Each load wheel of this forklift runs in a box, and its axle needs a support on the side toward the mast. Please design that support.

Datum: x forward from the axle, z from the floor, y outward from the truck's centre plane.
- Axle: 40 mm, z 125. Of the 15 kN on a braking wheel, 7.3 kN come in here.
- The wheel's spacer bears at y 393, so your outer face lies there.
- The box's lid, z 258 to 270, meets that face from x -222 to 105.
- The chassis bulkhead's front face is at x -222, from z 45 to 1,100.
- A lift cylinder's foot plate stands on the box at z 270, x -100 to 40. The cylinder's axis is at x -30, y 388, and it pushes down with up to 16.4 kN.
- The mast's ties reach out to y 362 and must stay free.

It is used indoors. We build 200 trucks a year with two of these each.

The cylinder's axis falls at y 388, so a plate between y 373 and 393 stands right under it. I take 20 mm S355. That leaves 11 mm to the mast's ties.

The top edge is level with the lid at 270 mm, so the foot plate rests on the cheek itself and its thrust does not have to bend the lid. Over the foot's 140 mm the pressure is 16,400 / (140 x 20) = 6 MPa. The axle presses on its hole with 7,300 / (40 x 20) = 9 MPa.

The plate is laser-cut, 327 mm long at the top. Its rear edge is straight, 225 mm high, and is welded to the bulkhead. The front edge slants back toward the floor with rounded corners. The axle's hole is the only one. It is drawn at its finished 40 mm, but must be cut at 36 mm first, then opened and reamed in line with the outer plate's once the chassis is welded, because the two must share one axis.

CAD program (build123d, mm):

```python
"""Inner cheek, drawn for the left wheel.

x points forward, with the axle at x 20; z is measured from the floor.
The face toward the wheel is y 20 here, which is 393 from the truck's centre plane."""

from functools import cache
from build123d import *

BODY_FRONT = -200
SKIN = 2
FRAME_FRONT = BODY_FRONT - SKIN
KEEL_Z = 45
AXLE_X = 20
LOAD_WHEEL_D = 250
AXLE_D = 40
AXLE_Z = LOAD_WHEEL_D / 2
CHEEK_T = 20
BOX_TOP = 270
NOSE_X = 145


def side(y):
    """To sketch in x and z; it looks toward -y."""
    return Plane.XZ.offset(-y)


def spots(way, height, points):
    """Places on the plane at that height along an axis, facing that way; points give the other two coordinates."""
    k, sign = "xyz".index(way[1]), 1 if way[0] == "+" else -1
    normal, along = [sign * (i == k) for i in range(3)], [(0, sign, 0), (-sign, 0, 0), (1, 0, 0)][k]
    return [Plane((*p[:k], height, *p[k:]), x_dir=along, z_dir=normal).location for p in points]


def outline(*corners):
    """A sketch through corners (u, v), or (u, v, radius) where one is rounded."""
    area = sum(a[0] * b[1] - a[1] * b[0] for a, b in zip(corners, corners[1:] + corners[:1]))
    with BuildSketch() as sketch:
        Polygon(*[c[:2] for c in corners[::1 if area > 0 else -1]], align=None)
        for u, v, r in (c for c in corners if len(c) == 3 and c[2]):
            fillet(sketch.vertices().sort_by_distance((u, v, 0))[0], r)
    return sketch.sketch


def holes(places, d, depth=None):
    with Locations(*places):
        Hole(d / 2, depth)


@cache
def make_inner_cheek():
    with BuildPart() as part:
        extrude(side(CHEEK_T) * outline((FRAME_FRONT, KEEL_Z), (NOSE_X - 55, KEEL_Z, 40), (NOSE_X - 20, BOX_TOP - 90, 60), (NOSE_X - 20, BOX_TOP), (FRAME_FRONT, BOX_TOP)), CHEEK_T)
        holes(spots("+y", CHEEK_T, [(AXLE_X, AXLE_Z)]), AXLE_D)
    return part.part


result = make_inner_cheek()
```
